The terminal box of our router motor needs a seal between its lid and its floor, both plastic mouldings. It has to keep fine wood dust out (IP50) at about 70 °C, and still seal after an installer has opened the box to connect the cable.

Take the box's centre as datum. Both flanges are 71 mm square with 6 mm corner radii. The lid's opening is 57.1 mm square, its corners hollowed to a radius of 14.7 mm about the points (±33.5, ±33.5). A lip on the floor, 0.3 mm inside that opening, stands 3 mm high.

Four M4 screws at (±30, ±30) pull the lid down until its corner pads meet the floor. These pads fill a radius of 9.5 mm about (±33.5, ±33.5) and fix the gap at 1.4 mm. Nothing may lie under them. Plan for 2,000 pieces a year.

With the gap fixed at 1.4 mm, the sheet's thickness sets the squeeze. A 2 mm sheet gives 0.6 / 2 = 30%. A 1.5 mm sheet would be squeezed only 7%, too little to follow two mouldings that are not perfectly flat; a 3 mm sheet would be crushed by 53%.

The material is closed-cell EPDM sponge. It closes under light pressure, so four small screws are enough, and it springs back when the lid comes off. A steel-rule die cuts the flat shape cheaply at 2,000 a year.

The gasket is one closed ring. Its inner edge follows the lid's opening, so the floor's lip centres it. At the corners the outer edge is cut back to a radius of 9.8 mm, 0.3 mm clear of the pads. The screws thus lie outside the seal, and the ring needs no holes through which dust could pass. It is about 7 mm wide along the sides and 4.9 mm at the corners, wide enough to cut and handle without tearing.

CAD program (OpenSCAD, mm):

```openscad
// Lid gasket.

$fn = 96;

WALL = 2.2;  // of the lid
BOX_W = 71;
GASKET_T = 2;
// the screws clamp on pads, which set the gaskets' squeeze
CORNER_PAD_R = 9.5;
PAD_PLAY = 0.3;
LID_W = 61.5;
LID_BLEND = 4.5;
SCALLOP_AT = 33.5;
SCALLOP_R = 12.5;

module corners(x, y) {
    for (sx = [-1, 1], sy = [-1, 1])
        translate([sx * x, sy * y])
            children();
}

// The lid's wall: a square, scalloped round the four screws.
module lid_outline(inset = 0) {
    blend = max(LID_BLEND - inset, 1);
    offset(r = blend)
        offset(delta = -blend)
            difference() {
                square(LID_W - 2 * inset, center = true);
                corners(SCALLOP_AT, SCALLOP_AT)
                    circle(SCALLOP_R + inset);
            }
}

module pad_circles(play = 0) {
    corners(SCALLOP_AT, SCALLOP_AT)
        circle(CORNER_PAD_R + play);
}

// The pads take the corners of the box flange, screw holes and all.
linear_extrude(GASKET_T)
    difference() {
        square(BOX_W, center = true);
        lid_outline(WALL);
        pad_circles(PAD_PLAY);
    }
```
